The canopy of a 12 V vehicle awning needs an edge that slides lengthwise into a slot along the wall and stays there under load. The slot is an 8.6 mm round bore with a 4.4 mm mouth, whose lips end 5.8 mm from the bore's centre. The cloth is 0.33 mm vinyl-coated polyester, 5,120 mm wide; it starts 7 mm from that centre and needs a 20 mm band to be welded to. It pulls with up to 800 N over its full width, and swings from 6 degrees below its open line to 35 degrees above it as the awning shuts. Expect sun, rain and frost, and a dealer who has to slide the edge out again years later. We need 4,000 a year.

The pull is only 800 / 5.12 = 156 N per metre, so a plastic edge will do, and PVC welds straight to the vinyl. It is one extruded section, cut to 5,120 mm.

A 7.5 mm bead slides in the 8.6 mm bore with 1.1 mm of play, and overlaps each lip of the mouth by 1.55 mm. The flap is 1 mm thick. That leaves 1.7 mm on either side in the mouth for the swing, and the flap bends for the rest. It reaches 27 mm from the bead's centre: 7 mm to clear the lips and 20 mm for the weld.

The bead has a 3.5 mm bore. Its wall is then 2 mm, closer to the flap's thickness than a solid bead, so the section cools more evenly.

The model, in OpenSCAD:

```openscad
// Wall keder.

$fn = 96;

CANOPY_W = 5120;
LAP = 20;
BEAD_D = 7.5;
BEAD_WALL = 2;
FLAP_T = 1;
FLAP_FROM = 7;

length = CANOPY_W;

module bead() {
    circle(d = BEAD_D);
}

module flap() {
    translate([-(FLAP_FROM + LAP) / 2, 0])
        square([FLAP_FROM + LAP, FLAP_T], center = true);
}

module bore() {
    circle(r = BEAD_D / 2 - BEAD_WALL);
}

rotate([90, 0, 90])
    linear_extrude(height = length, center = true)
        difference() {
            union() {
                bead();
                flap();
            }
            bore();
        }
```
